One bracket, two duties, six in every gripper: 1,200 a year. Four hang the fixed jaw from an upright beam; two pass a cylinder's thrust into the sliding jaw.

Datum is the jaw's flat top, and the upright face the bracket leans on. The jaw is held by two M10 screws from below, 36 mm apart along the jaw and 40 mm out from that face. The upright joint is a single M10, 55 mm up.

When the jaws squeeze, the fixed one is pushed outward with 2,360 N in all, 273 mm below datum. Count on the two middle brackets carrying all of it, since the cylinders press opposite them. A sliding-jaw bracket sees 1,180 N at its upright bolt. Keep it cheap to make in number.

The job is an L in bending, and rolled angle already has that shape. A piece 100 mm long, with legs of 80 mm, needs only sawing and three holes. The four that hang the fixed jaw are of 200 x 200 x 24, with the legs sawn down to 80 mm; the two on the sliding jaw are of 80 x 80 x 10. All are of S355. The program draws the thick one, and with a wall of 10 it draws the other.

The hard case is a middle bracket with half the squeeze. About its upright bolt, 1,180 N at 328 mm gives 387 N m. A 10 mm leg there, less the 11 mm hole, would have a section modulus of 89 × 10² / 6 = 1,483 mm³ and see 260 MPa. Plain S235 would yield; S355 would hold a single squeeze.

But the squeeze comes back with every row, millions of times over the years, and beside a bolt hole steel of either grade bears only some 90 MPa for two million loads. At nearly three times that, a middle bracket of 10 mm would crack. So the four that hang the fixed jaw are 24 mm thick. Beside the bolt the section modulus is then 89 × 24² / 6 = 8,544 mm³ and the stress 45 MPa, for 1.4 kg more apiece. Ribs at the ends would not do, since the bolt pulls midway between them on the bare 10 mm leg. The gripper's designer is asked for upright bolts of M10 x 45 in these four, 15 mm longer than for a 10 mm leg.

The two on the sliding jaw have a lever of only 55 mm, see under 50 MPa and stay at 10 mm. The thick angle would not pass there: as the jaw opens, the lower leg runs in under the cylinder, where there are only 23 mm. So the one bracket that was asked for becomes two, 800 thick and 400 thin a year.

The lower leg is tapped M10 right through, so the screws come up through the jaw and no nut is needed on top. The upright leg has a plain hole, which suits both duties. The pieces are small enough to tumble, which takes off all the sharp edges at once, and are then painted.

The part in build123d (millimetres):

```python
"""Jaw angle."""

from typing import NamedTuple
from build123d import *

PITCH = {3: 0.5, 4: 0.7, 5: 0.8, 6: 1, 8: 1.25, 10: 1.5, 12: 1.75, 16: 2, 20: 2.5}
TAP_DRILL = {3: 2.5, 4: 3.3, 5: 4.2, 6: 5, 8: 6.8, 10: 8.5, 12: 10.2, 16: 14, 20: 17.5}
REAM_DRILL = {10: 9.9, 20: 19.5, 25: 24.5}
CLEARANCE = {3: 3.4, 4: 4.5, 5: 5.5, 6: 6.6, 8: 9, 10: 11, 12: 13.5, 16: 17.5, 20: 22}
FLIP = Rot(180, 0, 0)


def frame(origin, z, x=None):
    return Plane(origin, x_dir=x, z_dir=z).location


def grid_of(xs, ys, z=0):
    return [Pos(x, y, z) for x in xs for y in ys]


def both(size):
    return -size, size


def within(base, places):
    return [base * place for place in places]


class Cut(NamedTuple):
    """A machined round feature. Its place lies at the mouth, with Z out of the metal."""

    kind: str
    at: Location
    d: float
    depth: float
    through: bool = True
    sink: float = 0
    pitch: float = 0


def cleared(places, thread, depth, sunk=False):
    return [Cut("drill", at, CLEARANCE[thread], depth, True, round(2.24 * thread, 2) * sunk) for at in places]


def tapped(places, thread, depth, through=False, pitch=0):
    return [Cut("tap", at, thread, depth, through, 0, pitch or PITCH[thread]) for at in places]


def cut_solid(cut):
    r, depth = cut.d / 2, cut.depth
    mouth = max(cut.sink / 2, r)
    points = [(0, 0), (mouth, 0), *([(r, r - mouth)] if cut.sink else []), (r, -depth)]
    if cut.kind in ("tap", "ream") and not cut.through:
        step = depth if cut.kind == "tap" else drill_depth(cut) - 0.02
        points[-1], r = (r, -step), (TAP_DRILL if cut.kind == "tap" else REAM_DRILL)[cut.d] / 2
        points += [(r, -step), (r, -drill_depth(cut))]
        depth = drill_depth(cut) + 0.6 * r
    elif cut.kind == "drill" and not cut.through:
        points[-1], depth = (r, -drill_depth(cut)), drill_depth(cut) + 0.6 * r
    section = Face(Wire.make_polygon([(x, 0, z) for x, z in points + [(0, -depth)]]))
    return Solid.revolve(section, 360, Axis.Z).moved(cut.at)


def drill_depth(cut):
    """A blind hole is drilled deeper than it is tapped or reamed."""
    return cut.depth + (2 * cut.pitch if cut.kind == "tap" else 2 if cut.through else 0.6)


def machine(cuts):
    """Takes the holes and seats out of the piece that is being built."""
    add([cut_solid(cut) for cut in cuts], mode=Mode.SUBTRACT)


CLAMP_Z = -250
ANGLE = (80, 24, 100)  # leg, wall and length for the fixed jaw; on the sliding jaw the wall is 10, to pass under the cylinder
JAW_TOP = -305
HANGER_SCREWS = grid_of(both(18), [0])
ANGLE_BOLT = frame((0, 0, CLAMP_Z - JAW_TOP), (0, -1, 0))
ANGLE_CUTS = cleared([ANGLE_BOLT], 10, ANGLE[1]) + tapped(within(Pos(0, 40) * FLIP, HANGER_SCREWS), 10, ANGLE[1], True)

leg, wall, length = ANGLE
with BuildPart() as angle:
    with BuildSketch(Plane.YZ):
        Polygon((0, 0), (leg, 0), (leg, wall), (wall, wall), (wall, leg), (0, leg), align=None)
    extrude(amount=length / 2, both=True)
    machine(ANGLE_CUTS)

result = angle.part
```
